Needed: the part that clamps a rubber diaphragm under an air spring's piston and also ends the piston's travel. Datum: its upper face, on the axis, z up, mm.
- Piston: a flat 36 mm boss with a 25 mm hollow, and six blind M3 threads, 7 mm deep, on a 31 mm circle.
- Diaphragm: lies round the boss and must be supported out to 44 mm.
- A fixed 6 mm post passes through the centre. Side travel has to end at 3 mm.
- The post's 19 mm head stands above. At 0.7 MPa it stops the rise with 1,374 N, through a 1 mm polyurethane washer that is glued on here.
- Below, a jet's head and the post's foot reach up to z -5 at rest.
- Surroundings: dry air in a 56 mm cup.
- 1,200 a year.

The worst case is the stop: 1,374 N pulls down near the centre while six screws hold at 15.5 mm radius. S235 plate bears that cheaply. It is laser cut, countersunk and zinc plated.

The disc is 44 mm across, as far as the diaphragm needs support. The eye is 12 mm, which gives the 6 mm post its 3 mm each way.

Thickness is 4 mm. Across a diameter through two screws the bending moment is 1,374 / π x (15.5 - 7.75) = 3,390 Nmm. With both countersinks taken as full-depth holes, 18.6 mm of width is left, so the stress is 6 x 3,390 / (18.6 x 4²) = 68 MPa. A 2 mm plate would see four times that and yield. At 4 mm there is still 1 mm of room above the jet's head.

Countersunk screws keep the underside flat for that reason. Their seats are 1.7 mm deep, less than half of the plate.

CAD program (CadQuery, mm):

```python
"""Retainer. Its eye round the stop post ends the side travel.

Drawn upward from its lower face: the brief's datum, the upper face, is at z = 4 here.
"""

import cadquery as cq

PISTON_R = 22
PISTON_SCREW_R = 15.5
RETAINER_T = 4
RETAINER_SCREWS = 6
SIDE_PLAY = 3
POST_D = 6
STOP_EYE = POST_D + 2 * SIDE_PLAY
CLEAR = {3: 3.4, 4: 4.5}
SINK = {3: 6.72, 4: 8.96}

result = (
    cq.Workplane("XY")
    .circle(PISTON_R)
    .circle(STOP_EYE / 2)
    .extrude(RETAINER_T)
    .faces("<Z")
    .workplane(origin=(0, 0, 0))
    .polarArray(PISTON_SCREW_R, 0, 360, RETAINER_SCREWS)
    .cskHole(CLEAR[3], SINK[3], 90)
)
```
